We need a tie between the two posts of a machine stand. The posts are upright steel tubes, 60 mm wide, 40 mm deep and 3 mm in wall, with corners of 6 mm radius. Their facing sides are 200 mm apart. The tie sits on the posts' centreline, its middle 285 mm above the floor. It keeps the posts parallel while the stand is built and handled.

Working load is small. The overhanging arm puts at most 33 N m on one stand, which the posts carry as about 140 N up and down. On one stand the coiled mains lead also hangs over the tie, under 20 N. The hall is dry and dusty. Two per machine, 100 a year.

With so little load, the joint to the posts decides the section. I use S235 tube, 30 wide, 40 high and 3 in wall, sawn square to 200 mm and welded between the posts. The wall equals the posts' wall, so both sides of the weld heat alike. The 30 mm width leaves 9 mm of flat post on each side for the fillet, clear of the post's rounded corners.

Welding closes both ends, and the heated air inside would blow through the last of the weld. A 5 mm hole in the middle of the lower wall lets it out; facing down, it does not collect dust. The tube is powder-coated with the finished stand.

The part in CadQuery (millimetres):

```python
"""Crossbar. The origin is its middle, 285 mm above the floor; y runs from post to post, z up."""

import cadquery as cq

POST_D = 40
POST_Y = 120
VENT_D = 5  # vents the closed tubes while they are welded
CROSSBAR_W = 30
CROSSBAR_H = 40
CROSSBAR_WALL = 3
CROSSBAR_R = 4.5
CROSSBAR_L = 2 * POST_Y - POST_D


def plate(w, h, r, depth):
    return cq.Workplane("XZ").rect(w, h).extrude(depth / 2, both=True).edges("|Y").fillet(r)


bore = plate(CROSSBAR_W - 2 * CROSSBAR_WALL, CROSSBAR_H - 2 * CROSSBAR_WALL, CROSSBAR_R - CROSSBAR_WALL, CROSSBAR_L)
vent = cq.Workplane("XY", origin=(0, 0, -CROSSBAR_H / 2)).circle(VENT_D / 2).extrude(CROSSBAR_WALL)

result = plate(CROSSBAR_W, CROSSBAR_H, CROSSBAR_R, CROSSBAR_L).cut(bore).cut(vent)
```
